In a robot's wrist, two short shafts run in cartridges that are bolted into an aluminium casting. One design serves both places. In one of them it is also the pivot on which the wrist swings. Depths are from the flange seat, into the casting.

- Casting: 45 mm bore, 20 mm long in the shorter place; recess of 64 mm round the seat; four M4 threads on 54 mm.
- Pivot bearing 45 × 58 × 7 at 26 to 33 mm, and a lip seal on 45 mm at 22 to 26 mm, both on the cartridge's outside. Between casting and seal it lies open to coolant.
- Shaft bearings 15 × 28 × 7, at −5 to 2 and 29.5 to 36.5 mm.
- Bevel teeth begin at 41 mm, a spur gear at −11 mm.
- About 2 kN on the pivot, swinging ±125°.
- Grease must not leak through the casting's bore.
- 3,000 a year.

The outside is a bearing seat, a seal's land and a surface wetted by coolant, all on one diameter. That calls for a steel which is both hard and stainless. I use 420, turned, hardened right through, ground and passivated.

The body is 44.99 mm in diameter, so it slides into casting and pivot bearing. It ends at 38 mm, 3 mm before the bevel teeth. Both 28 mm bearing seats are ground. Between them the bore is 24 mm, which leaves a shoulder for each outer ring. With 2 kN acting 9.5 mm out from the casting, the wall sees under 3 MPa.

An O-ring groove 10 mm below the flange lies midway along the shorter bore and closes it. The flange is 63 mm wide and 5 thick, inside the recess, with four 4.5 mm holes. The outer bearing ends flush with it.

CAD program (build123d, mm):

```python
"""Bearing sleeve. Its flange seat lies at z = 66 and its body points to -z, so a depth in the brief is 66 - z."""

import math
from collections import namedtuple
from functools import cache
from build123d import *

Holes = namedtuple("Holes", "name face spots d depth kind sink", defaults=("drill", None))  # sink: (d, height) cleared above the face
Seat = namedtuple("Seat", "name face d height free lead", defaults=(0, 0))  # round; free: open in its middle; lead: chamfer of a fit
Flat = namedtuple("Flat", "name face length width height")  # a milled face, with round corners
Recess = namedtuple("Recess", "name face d height")  # round, behind a narrower bore
Bearing = namedtuple("Bearing", "name bore outer width")
WAYS = {"+X": ((1, 0, 0), (0, 1, 0)), "-X": ((-1, 0, 0), (0, 1, 0)), "+Y": ((0, 1, 0), (1, 0, 0)),
        "-Y": ((0, -1, 0), (1, 0, 0)), "+Z": ((0, 0, 1), (1, 0, 0)), "-Z": ((0, 0, -1), (1, 0, 0))}


def facing(way, x=0, y=0, z=0):
    return Plane((x, y, z), x_dir=WAYS[way][1], z_dir=WAYS[way][0])


def polar(radius, angles):
    return [(radius * math.cos(math.radians(a)), radius * math.sin(math.radians(a))) for a in angles]


def circle(radius, count, first=0):
    return polar(radius, [first + 360 * k / count for k in range(count)])


def oblong(u0, u1, v0, v1, radius=0):
    return [(u0, v0, radius), (u1, v0, radius), (u1, v1, radius), (u0, v1, radius)]


LEAD = 0.5  # lead-in chamfer
FREE_FIT = 0.01
MILL_CORNER = 11
CLEAR = {3: 3.4, 4: 4.5, 5: 5.5, 6: 6.6, 8: 9, 10: 11, 12: 13.5, 16: 17.5, 20: 22}  # ISO 273
CORD = 2  # O-rings: squeezed by a fifth, in a groove 2.65 wide
B6902 = Bearing("6902", 15, 28, 7)
B6809 = Bearing("6809", 45, 58, 7)
SLEEVE_FLOOR = 66
SLEEVE_D = B6809.bore
SLEEVE_SPOTS = circle(27, 4, 45)
T_BACK = 29.5
SLEEVE_START, SLEEVE_END = 28, SLEEVE_FLOOR + 5
SLEEVE_SEAL_AT = 56


def housing(bearing):
    return (bearing.outer + FREE_FIT) / 2


SLEEVE = [(housing(B6902), SLEEVE_START, -LEAD), ((SLEEVE_D - FREE_FIT) / 2, SLEEVE_START, -1), ((SLEEVE_D - FREE_FIT) / 2, SLEEVE_FLOOR), (31.5, SLEEVE_FLOOR, -0.3), (31.5, SLEEVE_END, -0.3),
          (housing(B6902), SLEEVE_END, -0.3), (housing(B6902), SLEEVE_END - B6902.width), (12, SLEEVE_END - B6902.width), (12, T_BACK + B6902.width), (housing(B6902), T_BACK + B6902.width)]
SLEEVE_CUTS = [Holes("screw holes", facing("+Z", z=SLEEVE_END), SLEEVE_SPOTS, CLEAR[4], SLEEVE_END - SLEEVE_FLOOR)]


def corners(points):
    """Each corner of an outline: one point if sharp, two if chamfered, three along its arc if round."""
    result = []
    for before, here, after in zip(points[-1:] + points[:-1], points, points[1:] + points[:1]):
        at, size = Vector(*here[:2]), here[2] if len(here) > 2 else 0
        back, on = (Vector(*before[:2]) - at).normalized(), (Vector(*after[:2]) - at).normalized()
        half = math.radians(back.get_angle(on)) / 2
        if size > 0:
            run = size / math.tan(half)
            result.append([at + back * run, at + (back + on).normalized() * (size / math.sin(half) - size), at + on * run])
        else:
            result.append([at - back * size, at - on * size] if size else [at])
    return result


def outline(points):
    sides, around = [], corners(points)
    for corner, following in zip(around, around[1:] + around[:1]):
        if len(corner) > 1:
            sides.append(Edge.make_three_point_arc(*corner) if len(corner) == 3 else Edge.make_line(*corner))
        if (following[0] - corner[-1]).length > 1e-6:
            sides.append(Edge.make_line(corner[-1], following[0]))
    face = Face(Wire(sides))
    return face if face.normal_at().Z > 0 else -face


def turned(points, on=Plane.XY):
    """An outline of (radius, height), revolved about the plane's z."""
    return on * Solid.revolve(Plane.XZ * outline(points), 360, Axis.Z)


def prism(points, on, height):
    return on * Solid.extrude(outline(points), (0, 0, height))


def rod(d, start, end, on=Plane.XY, spot=(0, 0)):
    return on * Solid.make_cylinder(d / 2, abs(end - start), Plane((*spot, min(start, end))))


def ring(inner, outer, start, end, on=Plane.XY):
    return turned(oblong(inner / 2, outer / 2, start, end), on)


def cutters(cut):
    """The solids that a machined feature takes away."""
    if isinstance(cut, Flat):
        return [prism(oblong(-cut.length / 2, cut.length / 2, -cut.width / 2, cut.width / 2, MILL_CORNER), cut.face, cut.height)]
    if isinstance(cut, Recess):
        return [rod(cut.d, 0, cut.height, cut.face)]
    if isinstance(cut, Seat):
        r = cut.d / 2
        rim = [(r, cut.height - cut.lead), (r + cut.lead, cut.height)] if cut.lead else [(r, cut.height)]
        return [turned([(0, 0), (r, 0), *rim[cut.height == cut.lead:], (0, cut.height)], cut.face)]
    top = [(cut.sink[0] / 2, 0), (cut.sink[0] / 2, cut.sink[1]), (0, cut.sink[1])] if cut.sink else [(cut.d / 2, 0.5), (0, 0.5)]
    point = 0.3 * cut.d if cut.kind == "dimple" else 0
    hole = turned([(0, -cut.depth - point), (cut.d / 2, -cut.depth), *([(cut.d / 2, 0)] if cut.sink else []), *top])
    return [cut.face * Pos(*spot) * hole for spot in cut.spots]


def remove(*solids):
    add(list(solids), mode=Mode.SUBTRACT)


def machine(cuts):
    """Faces and seats one after another, then all holes."""
    for cut in cuts:
        if not isinstance(cut, Holes):
            remove(*cutters(cut))
    remove(*[solid for cut in cuts if isinstance(cut, Holes) for solid in cutters(cut)])


def groove(d, width, end):
    return ring(d, d + 30, end - width, end)


def seal_groove(d, at):
    """An O-ring's groove in a spigot: its diameter, width and end."""
    return round(d - 1.6 * CORD, 1), 2.65, at + 2.65 / 2


@cache
def make_bearing_sleeve():
    with BuildPart() as sleeve:
        add(turned(SLEEVE))
        remove(groove(*seal_groove(SLEEVE_D, SLEEVE_SEAL_AT)))
        machine(SLEEVE_CUTS)
    return sleeve.part


result = make_bearing_sleeve()
```
